People climb to a rig's cabin on four steps, in muddy boots. Three stand between upright steel plates 540 mm apart. The fourth hangs under the door on two 30 mm tubes, 490 mm apart and 90 mm out from the step's inner edge.

One pattern should serve all four places. Each step must carry 1.5 kN anywhere, shed mud and give grip. It may stand out no more than 170 mm, so that it stays inside the rig's width. With 40 rigs a year, 160 are needed.

A flat plate of 9.5 mm S235, profile-cut to 150 × 540 mm, fills the space between the uprights and needs no folding. Four slots, 25 × 170 mm, let the mud through, and their edges give the boot some grip.

I leave the middle 40 mm solid, because bending is greatest there. With 1.5 kN at mid-span it is 0.2 kNm and 89 MPa. Just beside it, where two slots leave 100 mm of width, the stress is 124 MPa. That takes the ends as free to turn; the welds make it less.

The two 31 mm holes for the hanging tubes are cut in every tread. At 30 mm they would be no bigger than the tubes, and the fourth step couldn't be relied on to slide onto its pair. The extra millimetre takes up small errors in the tubes' size and spacing; the weld closes the half millimetre all round. The three fixed steps don't use them, but a single part number is worth more than two saved holes.

CAD program (build123d, mm):

```python
"""Step tread. Three lead up the front frame; the fourth hangs from the cabin, under its door."""

from build123d import *

T10 = 9.53
TREAD = (150, 540)
HANGER_TUBE, HANGER_AT = 30, (90, 245)


def corners(width, depth, x=0, y=0):
    return [(x + a * width / 2, y + b * depth / 2) for a in (-1, 1) for b in (-1, 1)]


def holes(diameter, *places, mode=Mode.SUBTRACT):
    with Locations(*(places or [(0, 0)])):
        Circle(diameter / 2, mode=mode)


def windows(width, height, radius, *places, mode=Mode.SUBTRACT):
    with Locations(*(places or [(0, 0)])):
        RectangleRounded(width, height, radius, mode=mode) if radius else Rectangle(width, height, mode=mode)


def area(x0, x1, y0, y1, radius=0, mode=Mode.ADD):
    windows(x1 - x0, y1 - y0, radius, ((x0 + x1) / 2, (y0 + y1) / 2), mode=mode)


width, length = TREAD
with BuildPart() as p:
    with BuildSketch():
        area(0, width, -length / 2, length / 2)
        windows(25, 170, 12, *corners(55, 210, width / 2))
        holes(HANGER_TUBE + 1, *[(HANGER_AT[0], s * HANGER_AT[1]) for s in (-1, 1)])  # room to slide onto the welded tubes
    extrude(amount=T10)

result = p.part
```
